Closing the front of a gripper's air cylinder and carrying its turnable head are this part's two jobs; distances run from the joint face between them. Behind the face it fits a recess 38 mm wide, 40 mm high and 6 mm deep with M4 threads at (14, 14.5) and (-14, -14.5) mm from the axis, then a 32 mm bore that must stay clear beyond 11 mm, where a 29 x 1.5 mm O-ring seals 8 bar and a 26 mm spring rests at 8 mm, the two pushing with up to 757 N. It also holds a 16 x 2.3 mm seal and a 13.03 x 7 mm bush for a 9.96 mm rod, while in front a 28 mm socket, 13.5 mm deep, is clamped hard round it at any angle, and a sliding tail that fits a 21.6 mm circle draws back to 4 mm from the face.

The clamp squeezes a hollow spigot, so I choose 42CrMo4 and turn the part from both ends before milling its flange. The spigot is 27.96 mm across and 10 mm long. A 22.5 mm recess in it clears the tail and leaves a 2.7 mm wall. The recess stops 3.5 mm from the face, 0.5 mm short of the tail.

The flange fills its slot with 0.1 mm of play, so it can't turn. Two countersunk M4 screws leave its face flat for the head and share the 757 N, 379 N each.

From the cylinder side come a 27 mm spring cup, a 14 mm lip, the seal's groove, the bush and a 1 mm shoulder. The seal snaps out over the lip without disturbing the bush. The O-ring's groove has a 29.6 mm floor, which squeezes the 1.5 mm cord to 1.2 mm.

CAD program (build123d, mm):

```python
"""Pilot. Shuts the cylinder, holds the front rod's seal and bush, and carries the head. z = 0 is the flange's outer face."""

import math
from build123d import *

HEIGHT = 40
BREAK = 0.3
LEAD = 0.5  # lead-in of bores and spigots
SEAL_LEAD = 30  # degrees, of an edge that a seal is pushed over or that is pressed in
RUN = 0.04  # running fits, taken off the shaft
M4_CLEAR = 4.5
BORE_D = 32
SPRING_SEAT_D = 27
ROD_GROOVE_D = 16
ROD_GROOVE_W = 2.5
GLAND_LIP_D, GLAND_LIP = 14, 1  # the seal snaps in and out over it, with the bush left in place
BUSH_D = 13
BUSH_L = 7
ROD_CLEAR_D = 11.5
BUSH_DEPTH = GLAND_LIP + ROD_GROOVE_W
FLANGE_W, FLANGE_T = 38, 6
FLANGE_PLAY = 0.1
PLUG_L, PLUG_CUP, SPIGOT_BORE, SPIGOT_L = 5, 3, 28, 10
FRONT_GLAND_X = -FLANGE_T - PLUG_L + PLUG_CUP
TAIL_ROOM_D, TAIL_ROOM_X = 22.5, 3.5  # the wedge's tail draws back into the spigot
ORING_GROOVE_D = 29.6
ORING_GROOVE_W = 2
ORING_X = -FLANGE_T - PLUG_L / 2
PILOT_SCREWS = [(14, 14.5), (-14, -14.5)]  # x, y
PILOT_SINK_D = 9.2
UP = (Align.CENTER, Align.CENTER, Align.MIN)
DOWN = (Align.CENTER, Align.CENTER, Align.MAX)


def lead_length(lead, angle):
    return lead / math.tan(math.radians(angle))


def seat(d, depth, lead=0.0, angle=45):
    """A flat-bottomed hole, down from the current locations, with a chamfer at its mouth."""
    Cylinder(d / 2, depth, align=DOWN, mode=Mode.SUBTRACT)
    if lead:
        Cone(d / 2, d / 2 + lead, lead_length(lead, angle), align=DOWN, mode=Mode.SUBTRACT)


def gland(depth):
    """Lip, seal groove, bush seat and rod hole, down from the current location to that depth."""
    seat(GLAND_LIP_D, GLAND_LIP, BREAK, SEAL_LEAD)
    seat(ROD_CLEAR_D, depth)
    with Locations((0, 0, -GLAND_LIP)):
        seat(ROD_GROOVE_D, ROD_GROOVE_W)
    with Locations((0, 0, -BUSH_DEPTH)):
        seat(BUSH_D, BUSH_L, BREAK)


def facing(way, *points):
    """Locations for holes that are entered from the side that way names."""
    return Locations(*[Plane(origin=p, z_dir=way).location for p in points])


def rims(part, d, *heights):
    """The circular edges of diameter d at those heights."""
    circles = part.edges().filter_by(GeomType.CIRCLE)
    return [e for e in circles if abs(2 * e.radius - d) < 1e-3 and any(abs(e.arc_center.Z - z) < 1e-3 for z in heights)]


plug_end = -FLANGE_T - PLUG_L
with BuildPart() as pilot:
    Box(FLANGE_W - FLANGE_PLAY, HEIGHT, FLANGE_T, align=DOWN)
    Cylinder((BORE_D - RUN) / 2, -plug_end, align=DOWN)
    Cylinder((SPIGOT_BORE - RUN) / 2, SPIGOT_L, align=UP)
    chamfer(rims(pilot, BORE_D - RUN, plug_end) + rims(pilot, SPIGOT_BORE - RUN, SPIGOT_L), LEAD)
    with BuildSketch(Plane.XY.offset(ORING_X)):
        Circle(BORE_D / 2)
        Circle(ORING_GROOVE_D / 2, mode=Mode.SUBTRACT)
    extrude(amount=ORING_GROOVE_W / 2, both=True, mode=Mode.SUBTRACT)
    with facing((0, 0, -1), (0, 0, plug_end)):
        seat(SPRING_SEAT_D, PLUG_CUP, LEAD)
    with facing((0, 0, -1), (0, 0, FRONT_GLAND_X)):
        gland(TAIL_ROOM_X - FRONT_GLAND_X)
    with Locations((0, 0, SPIGOT_L)):
        seat(TAIL_ROOM_D, SPIGOT_L - TAIL_ROOM_X, BREAK)
    with Locations(*PILOT_SCREWS):
        seat(M4_CLEAR, FLANGE_T, (PILOT_SINK_D - M4_CLEAR) / 2)

result = pilot.part
```
